Right-hand frame of a two-cylinder, oil-free vacuum pump, beside its motor. From where shaft and cylinder cross, x runs outward, y rearward and z up, in mm.
- Stator: 88.96 spigot, 5 long, shoulder at x −43.5; rotor air gap 0.3.
- Four M5 tie bolts: y ±45, z ±32, tips at x −28.4.
- Main bearing, 32 × 10: x −21.5 to −11.5, 220 N.
- Cylinder sleeve: 50 bore, 57.9 outside, foot at z 57.
- Valve plate: underside z 85.1; M5 screws on a 68 square, 3 mm pin at x 19.5, y 37.5.
- M6 mount studs: y ±41.5, underside z −52.
- Fan: radius 41.5, to x 40; snap-on guard at x 45.5.
- Rear: keys enter at x 16, z 0 and x 0, z −32.5; 13 × 8 lead bush at x −15, z 0; M4 earth screw.
- Cooling air leaves here; no 12 mm finger may enter.
- 20,000 a year.

The case must hold stator, bearing and cylinder in line, let cooling air out and keep fingers out. At 20,000 a year it is die-cast in A380, then milled and painted. Barrel, tower, deck, feet and bearing spider are one piece.

The 89 mm stator register and the 32 mm bearing seat both open toward the motor. They can be bored in one setting, which keeps the 0.3 mm air gap even. Five spokes carry the bearing; a sixth would end in the open tower.

Eight ledges, 5 mm wide, seat the sleeve. Air rises between them and leaves by the tower's windows. These are 9.5 mm high, the barrel's slots are 6 mm wide and the key holes 9.5 mm across, so a 12 mm finger stays out.

The barrel's wall is 2.5 mm at the fan end. Toward the motor, where the tie bolts pull, it is 3.5 mm round the register and thicker behind it. Their lugs are 7.8 mm thick at the bolts, which gives an M5 thread just over 1.5 diameters.

The part in build123d (millimetres):

```python
"""Right crankcase. The right one takes the tie bolts' threads and the leads; the left one their heads and the wave washer."""

from functools import cache
from math import hypot, radians, tan
from build123d import *

SHAFT_Z = 52
DECK = 85
DRAFT, CORE_DRAFT, STOCK, BLEND, CORE_PIN_D, M6_CORE_D, LEAD_IN = 1.5, 3, 0.5, 0.8, 3.8, 4.6, 0.5
CLEAR = {3: 3.2, 4: 4.5, 5: 5.5, 6: 6.6}
BARREL_R, MOUTH_X, END_X = 48, -43.5, 45.5
MOUTH_R, THROAT_R, WAIST_R, END_R = 44, 43.3, 44.2, 45.5  # inside of the barrel, thicker under the lugs
REGISTER_D, REGISTER_DEPTH = 89, 6
WEB_X, SPOKE_W, SPOKE_L, HUB_R, HUB_L, LIP_D = -8, 5, 8, 20, 14.5, 26  # bearing spider
TOWER_R, TOWER_BORE_R, TOWER_ROOT_R, TOWER_ROOT_Z = 40.5, 38, 36.5, 20
DECK_W, DECK_CORNER, DECK_T, SKIRT_H, SKIRT_ANGLE, SCREW_PITCH = 83, 7, 7, 4, 12, 68
LEDGES, LEDGE_R, LEDGE_W, LEDGE_H, LEDGE_DEPTH = 8, 24.5, 7, 6, 28  # ribs that seat and centre the sleeve
KEY_X = 19.5
KEY_Y = 37.5
KEY_D = 3
KEY_DEPTH = 6
TIE_Y, TIE_Z, LUG_X, LUG_T, LUG_R, LUG_BLEND = 45, 32, -40, 7.5, 5, 1.5
LUG_ROOTS = (42, 18.5), (27, 37.6)
LUG_SPOT_D, LUG_SPOT_X, LUG_SPOT_Y, LUG_SPOT_Z = 28, -32.6, 52.5, 37.5  # flat seats for the bolt heads
FOOT_PITCH, FOOT_SPAN, FOOT_W, FOOT_H, FOOT_HOLE, FOOT_WALL = 83, 100, 20, 10, 6, 3  # tapped M6 for the studs of rubber mounts
GUSSET = (20, 9), (36, 9), (30, 16)  # y, and height over the floor
VENT_W, VENTS = 6, [(-33.5, 0, 38), (-22, 23, 28), (-22, -23, 28), (-4.5, 21.5, 24)]  # x, z, length
WINDOW = [(32, 4.5), (15, 9.5)]  # widths, and depths below the deck's skirt
ACCESS_D, ACCESS_DEPTH, SET_SCREW_X, CLAMP_ACCESS_Z = 9.5, 26, 16, -32.5
RAMP_X, RAMP_W, RAMP_H = 38.5, 5.6, 0.9
BUSH_X, BUSH_L, BUSH_W, TAG_X, TAG_Z, TAG_DEPTH = -15, 13, 8, -12, 80.5, 9  # lead bush and earth screw
MAIN_BEARING = (12, 18.4, 32, 10)
BEARING_X, WAVE_GAP = -21.5, 1.5
SLEEVE_D = 58
BUSH_GROOVE = 4.9
SEAT_X = BEARING_X + MAIN_BEARING[3]
TIES = [(y, z) for y in (-TIE_Y, TIE_Y) for z in (-TIE_Z, TIE_Z)]
LUG_SPOTS = [(y, z) for y in (-LUG_SPOT_Y, LUG_SPOT_Y) for z in (-LUG_SPOT_Z, LUG_SPOT_Z)]
CORNERS = [(x * SCREW_PITCH / 2, y * SCREW_PITCH / 2) for x, y in ((-1, -1), (1, -1), (1, 1), (-1, 1))]
DECK_CORES = CORNERS + [(i * x, j * y) for i in (-1, 1) for j in (-1, 1) for x, y in ((36, 26), (26, 36))]
ON_BASE = (Align.CENTER, Align.CENTER, Align.MIN)
CUT = Mode.SUBTRACT


def revolved(points, mode=Mode.ADD, axis=Axis.Z):
    """Revolves an outline of (radius, place on the axis) about z or x."""
    with BuildSketch(Plane.XZ) as outline:
        Polygon(*(points if axis == Axis.Z else [p[::-1] for p in points]), align=None)
    return revolve(outline.sketch, axis, mode=mode)


def ring(inner, outer, low, high, mode=Mode.ADD):
    return revolved([(inner, low), (outer, low), (outer, high), (inner, high)], mode)


def drill(at, along, d, depth, draft=0):
    """A hole from a point; with draft it is cored or countersunk."""
    with Locations(Plane(at, z_dir=along)):
        if draft:
            Cone(d / 2, d / 2 - depth * tan(radians(draft)), depth, align=ON_BASE, mode=CUT)
        else:
            Cylinder(d / 2, depth, align=ON_BASE, mode=CUT)


@cache
def barrel_room():
    with BuildPart() as room:
        revolved([(0, MOUTH_X - STOCK), (MOUTH_R, MOUTH_X - STOCK), (THROAT_R, WEB_X), (WAIST_R, WEB_X), (END_R, END_X), (0, END_X)],
                 axis=Axis.X)
    return room.part


@cache
def tower_room():
    with BuildPart() as room:
        revolved([(0, TOWER_ROOT_Z), (TOWER_ROOT_R, TOWER_ROOT_Z), (TOWER_BORE_R, DECK + STOCK), (0, DECK + STOCK)])
    return room.part


def deck():
    """The square flange on the tower; sides and underside fall away from the parting at y = 0."""
    half, lean = DECK_W / 2, 0.6
    with BuildPart() as flange:
        with BuildSketch(Plane.XY.offset(DECK - DECK_T)) as plan:
            Polygon((half, -half), (half + lean, 0), (half, half), (-half, half), (-half - lean, 0), (-half, -half), align=None)
            fillet([v for v in plan.vertices() if abs(v.Y) > 1], DECK_CORNER)
        extrude(amount=DECK_T + STOCK)
        extrude(plan.sketch, -SKIRT_H - 1, taper=SKIRT_ANGLE)
        for side in (-1, 1):
            split(bisect_by=Plane((0, 0, DECK - DECK_T - SKIRT_H - lean), z_dir=(0, side * lean, half)))
    return flange.part


def foot_top(side):
    return Plane((0, side * FOOT_PITCH / 2, FOOT_H - SHAFT_Z), z_dir=(0, side * tan(radians(1)), 1))


def feet():
    """One bar under the barrel, hollow from below, with two gussets at each end."""
    half, tip = FOOT_W / 2, FOOT_SPAN / 2
    with BuildPart() as bar:
        with BuildSketch(Plane.XY.offset(-SHAFT_Z)) as plan:
            Polygon((half + 0.8, 0), (half, tip), (-half, tip), (-half - 0.8, 0), align=None)
            fillet(plan.vertices().group_by(Axis.Y)[-1], half - 0.5)
        extrude(amount=FOOT_H + 2)
        split(bisect_by=foot_top(1), keep=Keep.BOTTOM)
        fillet(bar.faces().sort_by(Axis.Z)[-1].edges().sort_by(Axis.Y)[1:], BLEND)
        with BuildSketch(Plane.XY.offset(-SHAFT_Z)):
            RectangleRounded(FOOT_W - 2 * FOOT_WALL, FOOT_PITCH - FOOT_HOLE - 2 * FOOT_WALL, 2)
        extrude(amount=FOOT_H - FOOT_WALL, taper=CORE_DRAFT, mode=CUT)
        drill((0, FOOT_PITCH / 2, -SHAFT_Z), (0, 0, 1), M6_CORE_D, FOOT_H + 1, CORE_DRAFT)
        with BuildSketch(*[Plane.YZ.offset(side * (half - FOOT_WALL / 2 - 0.7)) for side in (-1, 1)]):
            Polygon(*[(y, z - SHAFT_Z) for y, z in GUSSET], align=None)
        extrude(amount=FOOT_WALL / 2, both=True)
        mirror(about=Plane.XZ)
    return bar.part


def lug():
    """A tie bolt lug; it thickens toward the parting."""
    with BuildPart() as ear:
        with BuildSketch(Plane.YZ.offset(LUG_X - 1)) as outline:
            Polygon(LUG_ROOTS[0], (TIE_Y + LUG_R, TIE_Z - 2), (TIE_Y + LUG_R, TIE_Z + LUG_R), LUG_ROOTS[1], align=None)
            fillet(outline.vertices().group_by(Axis.X)[-1], LUG_R)
        extrude(amount=LUG_T + 2)
        for x, way in ((LUG_X, 1), (LUG_X + LUG_T, -1)):
            split(bisect_by=Plane((x, TIE_Y + LUG_R, 0), z_dir=(way, -tan(radians(DRAFT)), 0)))
        fillet(ear.edges().filter_by(GeomType.ELLIPSE).sort_by(Axis.X)[0], 0.6)
    return ear.part


@cache
def crankcase_casting():
    """Barrel, tower, deck, feet and bearing spider as they leave the die."""
    with BuildPart() as case:
        revolved([(0, MOUTH_X - STOCK), (BARREL_R, MOUTH_X - STOCK), (BARREL_R, END_X), (0, END_X)], axis=Axis.X)
        ring(0, TOWER_R, TOWER_ROOT_Z, DECK - DECK_T)
        fillet(case.edges().filter_by(GeomType.BSPLINE), BLEND)
        with Locations(Rot(), Rot(180, 0, 0)):
            add([lug(), lug().mirror(Plane.XY)])
        fillet([e for e in case.edges(Select.LAST) if abs(hypot(e.center().Y, e.center().Z) - BARREL_R) < 0.01], LUG_BLEND)
        add(deck())
        add(feet())
        for side in (-1, 1):  # ramps for the guard's tabs
            with BuildSketch():
                Polygon(*[(x, side * y) for x, y in ((RAMP_X, BARREL_R - 1), (RAMP_X, BARREL_R + RAMP_H), (RAMP_X + 2, BARREL_R + RAMP_H),
                                                     (END_X - 0.5, BARREL_R + 0.1), (END_X - 0.5, BARREL_R - 1))], align=None)
            extrude(amount=RAMP_W / 2, both=True)
        add(tower_room(), mode=CUT)
        with BuildSketch(Plane.XY.offset(TOWER_ROOT_Z)):  # sleeve ledges
            with PolarLocations(LEDGE_R, LEDGES, 180 / LEDGES):
                Rectangle(TOWER_R - LEDGE_R - 1, LEDGE_W, align=(Align.MIN, Align.CENTER))
        extrude(amount=DECK - LEDGE_DEPTH + LEDGE_H - TOWER_ROOT_Z, taper=DRAFT)
        with BuildSketch(Plane.XZ.offset(BARREL_R)):
            for x, z, length in VENTS:
                with Locations((x, z)):
                    SlotOverall(length, VENT_W, rotation=90)
        vents = extrude(amount=-25, taper=DRAFT, mode=CUT)
        with BuildSketch(Plane.XZ.offset(TOWER_R + 1)) as tee:
            with Locations((0, DECK - DECK_T - SKIRT_H - 0.2)):
                for width, depth in WINDOW:
                    Rectangle(width, depth, align=(Align.CENTER, Align.MAX))
            fillet(tee.vertices().sort_by(Axis.Y)[:6], 2.4)
        window = extrude(amount=-10, taper=CORE_DRAFT, mode=CUT)
        mirror([vents, window], Plane.XZ, mode=CUT)
        add(barrel_room(), mode=CUT)
        with BuildSketch(Plane.YZ.offset(WEB_X)):  # five spokes; the sixth place lies under the tower
            with PolarLocations(HUB_R - 2, 5, 150, 300):
                Rectangle(WAIST_R - HUB_R + 4, SPOKE_W, align=(Align.MIN, Align.CENTER))
        extrude(amount=-SPOKE_L, taper=CORE_DRAFT)
        seat, hub = MAIN_BEARING[2] / 2, WEB_X - HUB_L
        revolved([(LIP_D / 2, WEB_X), (HUB_R, WEB_X), (HUB_R - 0.7, hub), (seat - 0.3, hub), (seat - 0.8, SEAT_X - STOCK),
                  (LIP_D / 2 + 0.3, SEAT_X - STOCK)], axis=Axis.X)
        for x, y in DECK_CORES:
            drill((x, y, DECK + STOCK), (0, 0, -1), CORE_PIN_D, DECK_T + 2, CORE_DRAFT)
    return case.part


right = True

with BuildPart() as case:
    add(crankcase_casting())
    split(bisect_by=Plane.YZ.offset(MOUTH_X))
    split(bisect_by=Plane.XY.offset(DECK), keep=Keep.BOTTOM)
    drill((MOUTH_X, 0, 0), (1, 0, 0), REGISTER_D, REGISTER_DEPTH)
    drill((SEAT_X + (0 if right else WAVE_GAP), 0, 0), (-1, 0, 0), MAIN_BEARING[2], HUB_L)  # 6201 seat, H7
    for x, d in ((MOUTH_X, REGISTER_D), (WEB_X - HUB_L, MAIN_BEARING[2])):
        drill((x, 0, 0), (1, 0, 0), d + 2 * LEAD_IN, 2 * LEAD_IN, 45)
    drill((0, 0, DECK), (0, 0, -1), SLEEVE_D, LEDGE_DEPTH)
    drill((KEY_X, KEY_Y, DECK) if right else (-KEY_X, -KEY_Y, DECK), (0, 0, -1), KEY_D, KEY_DEPTH)
    for side in (-1, 1):
        drill((0, side * FOOT_PITCH / 2, -SHAFT_Z), (0, 0, 1), FOOT_HOLE, FOOT_H + 1)
    for x, y in CORNERS:
        drill((x, y, DECK), (0, 0, -1), 5, DECK_T + SKIRT_H + 1)
    for y, z in TIES:
        drill((LUG_X - 1, y, z), (1, 0, 0), 5 if right else CLEAR[5], LUG_T + 2)
    for x, z in ((SET_SCREW_X, 0), (0, CLAMP_ACCESS_Z)):  # keys reach the set screw and the rod's clamp
        drill((x, BARREL_R, z), (0, -1, 0), ACCESS_D, ACCESS_DEPTH)
    if right:
        drill((TAG_X, DECK_W / 2, TAG_Z), (0, -1, 0), 4, TAG_DEPTH)
        with BuildSketch(Plane.XZ.offset(-BARREL_R)), Locations((BUSH_X, 0)):
            SlotOverall(BUSH_L, BUSH_W)
        extrude(amount=BUSH_GROOVE + 1, mode=CUT)
    else:
        for y, z in LUG_SPOTS:
            drill((LUG_SPOT_X, y, z), (1, 0, 0), LUG_SPOT_D, 1)

result = case.part
```
